- Gives thread to the screws that hold a patrol robot's mast on its post.
- It sits inside the post, a steel tube with a 62 mm square bore and 4 mm walls, closed at the top by a welded cap. Nobody can reach in afterwards.
- Datum: midway between the two screws, on the post's inner wall. The M8 x 16 screws are 35.5 mm above and below it, and first cross 2 mm of mast and 4 mm of post.
- The cap lies 66.5 mm above the datum.
- A second bar sits on the adjoining wall. The middle 36 mm of the bore stays free for a socket and cables.
- Pull: an estimated 0.9 kN a screw per g of sway.
- Required: 200 a year.

Loose nuts can't be held inside a closed post, so both threads go into one bar that is welded in before the cap. S235 suits the post and the weld.

The screws are 16 mm long and lose 6 mm in the two walls. A bar 10 mm thick uses all the remaining thread. It ends 21 mm from the post's middle, which keeps the socket and cables clear.

At 20 mm wide it has 6 mm of steel on each side of an M8 thread, and it doesn't foul the bar on the next wall. The length is 127 mm, so 24 mm of steel separates the upper thread from the weld on the top end, and the top stays 3 mm below the cap. That fillet may be 3 mm high at most, or the cap won't seat. The lower end can't be welded: it lies 130 mm down the bore and faces away from the opening. The post therefore needs a 10 mm hole at the datum, through which the bar is plug-welded from outside, 26.5 mm from each thread. This weld is ground flush, because the mast slides over it. The outline is laser-cut, then the two holes are drilled and tapped.

CAD program (FreeCAD, mm):

```python
"""Nut bar. Welded into the post, it gives the mast's screws their thread. Drawn flat: y runs along the post, and z = 0 lies on the post's inner wall."""

import FreeCAD as App
import Part
from FreeCAD import Vector

NUT_BAR = (20, 127, 10)
MAST_SCREW_Z = (798, 869)


def flat_plate(size, *drilled):
    """A plate with rounded corners; drilled: a diameter and its places."""
    width, length, thickness = size
    plate = Part.makeBox(width, length, thickness, Vector(-width / 2, -length / 2, 0))
    corners = [e for e in plate.Edges if abs(e.CenterOfMass.z - thickness / 2) < 1e-6]
    plate = plate.makeFillet(min(8, width / 6), corners)
    for d, places in drilled:
        for x, y in places:
            plate = plate.cut(Part.makeCylinder(d / 2, thickness + 2, Vector(x, y, -1)))
    return plate


NUT_BAR_Z = sum(MAST_SCREW_Z) / 2
NUT_BAR_TAPS = [(0, z - NUT_BAR_Z) for z in MAST_SCREW_Z]

result = flat_plate(NUT_BAR, (8, NUT_BAR_TAPS))
Part.show(result)
```
